Eight rollers guide the lifting beam of a plating hoist up and down two upright steel tubes. Each runs on a flat face of its tube, turns on a 6201 bearing (12 x 32 x 10 mm) and has its axis 60.8 mm from the middle of a tube 40 mm thick. The bearing's inner ring is clamped against an 18 mm sleeve, and the bracket's face is 21 mm from the roller's mid-plane. On the other side of that plane the tube's edge is 15 mm away, and is rounded to a radius of 6 mm. Hard acceleration of the hoist presses a roller with up to 625 N. Everything is wet with salts, nothing may be greased on the track, and 320 are made a year.

From the tube's face to the axis is 60.8 − 20 = 40.8 mm. An 80 mm roller leaves 0.8 mm of play, so it still turns when the nylon takes up water and swells.

PA6 runs dry on the tube without grease. The roller is 26 mm wide, which leaves 8 mm to the bracket. Its chamfer on that side and the tube's rounded edge on the other leave 12 + 9 = 21 mm of tread on the flat, which spreads the 625 N to 30 N per mm.

The bearing sits at mid-width, so the load passes straight through it. Its seat is 0.08 mm under size for a press fit. A lip with a 26 mm opening stops it on one side and clears the 18 mm sleeve. A circlip in a 33.7 mm groove holds the other side, since a press fit in nylon relaxes.

Tread, seat and groove are turned from cast rod in one chucking, which keeps them concentric. The tread's edges have 1 mm chamfers.

The part in CadQuery (millimetres):

```python
"""Lift roller."""

import cadquery as cq

EDGE = 1
B6201 = (12, 32, 10, 18.4)
CIRCLIP = {32: (33.7, 1.2, 1.3), 52: (55, 2, 2.15)}  # DIN 472 groove diameter, ring, groove width
ROLLER_LIP_D = 26
ROLLER_PRESS = 0.08
LIFT_ROLLER = (80, 26)


def bearing_bore(outside, seat, face, lip, tight=0):
    """Half section of a bore that takes bearings between a lip at +seat and a circlip at -seat."""
    r, (groove, _, width) = (outside - tight) / 2, CIRCLIP[outside]
    return [
        (lip / 2, face),
        (lip / 2, seat),
        (r, seat),
        (r, -seat),
        (groove / 2, -seat),
        (groove / 2, -seat - width),
        (r, -seat - width),
        (r, EDGE - face),
        (r + EDGE, -face),
    ]


def roller(d, width):
    """A nylon roller that takes one 6201."""
    r, face = d / 2, width / 2
    bore = bearing_bore(B6201[1], B6201[2] / 2, face, ROLLER_LIP_D, ROLLER_PRESS)
    rim = [(r - EDGE, -face), (r, EDGE - face), (r, face - EDGE), (r - EDGE, face)]
    return cq.Workplane("XZ").polyline(bore + rim).close().revolve(360, (0, 0, 0), (0, 1, 0))


result = roller(*LIFT_ROLLER)
```
